Under the waist of a robot arm, a motor plate hangs 34 mm below a fixed aluminium plate, leaving room for a belt drive between them. Four M3 x 45 screws pass up through the 4 mm motor plate into threads in the fixed plate; design what keeps the distance at each screw. The screws pass slots 3.4 wide and 5.4 long, in which the motor plate shifts 1 mm either way to tension the belt. The two pairs of screws stand 45 mm apart along the belt's pull, which is about 130 N, acting 26 mm below the fixed plate. The belt runs 11 mm from the nearest screw axis. We need 100 a year.

A plain sleeve round each screw is enough, 34 mm long with a 4 mm bore. Its outside diameter follows from the slot. With the plate shifted fully, the slot's end lies 2.7 + 1 = 3.7 mm from the screw's axis, so an 8 mm sleeve centred on its screw still covers it and stays clear of the belt. The bore leaves 0.5 mm of play, and a sleeve pushed fully aside uncovers the last 0.2 mm of the slot. That does no harm, as it still stands on the plate along both sides of the slot.

The belt's moment is 130 x 26 = 3400 N mm. Over 45 mm that changes the load on a pair of screws by 75 N, small beside some 2 kN of clamping force in each. That clamp puts 2000 / 37.7 = 53 MPa on the sleeve's full section. At its lower end the slot leaves as little as 31 mm2 to bear on, which makes 2000 / 31 = 65 MPa there. 6061 bears both easily.

The sleeves are turned from bar and parted square. All four of a set need the same length, or the motor tilts and the belt runs off to one side.

The model, in build123d:

```python
"""Waist spacer."""

from build123d import *

WAIST_SPACER = 34
ON_BASE = (Align.CENTER, Align.CENTER, Align.MIN)


def disc(d, z0, z1, *places, mode=Mode.ADD):
    with Locations(*(places or [Pos()])), Locations((0, 0, min(z0, z1))):
        Cylinder(d / 2, abs(z1 - z0), align=ON_BASE, mode=mode)


bore = 4
d = 8
length = WAIST_SPACER

with BuildPart() as part:
    disc(d, 0, length)
    Hole(bore / 2)

result = part.part
```
